The oil tanks of our subsea trencher sit on a tray that bridges an opening in the deck. You're designing the two supports that hold the tray up, one along each side.

From the machine's centre line: the deck's edge is at 460 mm, and the tray's edge at 500 mm. The tray's underside is 130 mm above the deck, to leave room for hoses below. The tray is 1,480 mm long, and both plates are 20 mm thick steel.

Tanks, oil and tray come to about 950 kg. A snatch on the lift makes that 28 kN downward, shared by both supports. Sideways allow 10 kN, all on one of them. It's wet with sea water all its life. Two a year.

A plain strip on edge does this: 1,480 × 130 mm, cut from the same 20 mm S355 plate as its neighbours, so there's no extra stock to buy. It runs the tray's full length, which spreads the tanks' weight along the deck instead of putting it on a few feet.

The overlap between deck edge and tray edge is 40 mm. With the 20 mm strip in the middle of it, 10 mm of ledge is left for a fillet weld inboard on the deck, and as much outboard under the tray.

Sideways it acts as a short cantilever: 10 kN × 130 mm over a section modulus of 1,480 × 20² / 6 gives 13 MPa. The downward 14 kN is trivial.

It needs no holes, folds or machining. After laser cutting it is welded in and painted with the frame.

The part in FreeCAD (millimetres):

```python
"""Tray upstand, drawn lying flat: x runs aft along the machine, y is the height above the ground, and z is the plate's thickness."""

import FreeCAD as App
import Part
from FreeCAD import Vector

BEAM_TOP = 2200
DECK_T = 20
DECK_Z = BEAM_TOP + DECK_T
TRAY_Z, TRAY_Y = 2350, (-240, 1240)

result = Part.makeBox(TRAY_Y[1] - TRAY_Y[0], TRAY_Z - DECK_Z, DECK_T, Vector(TRAY_Y[0], DECK_Z, 0))
Part.show(result)
```
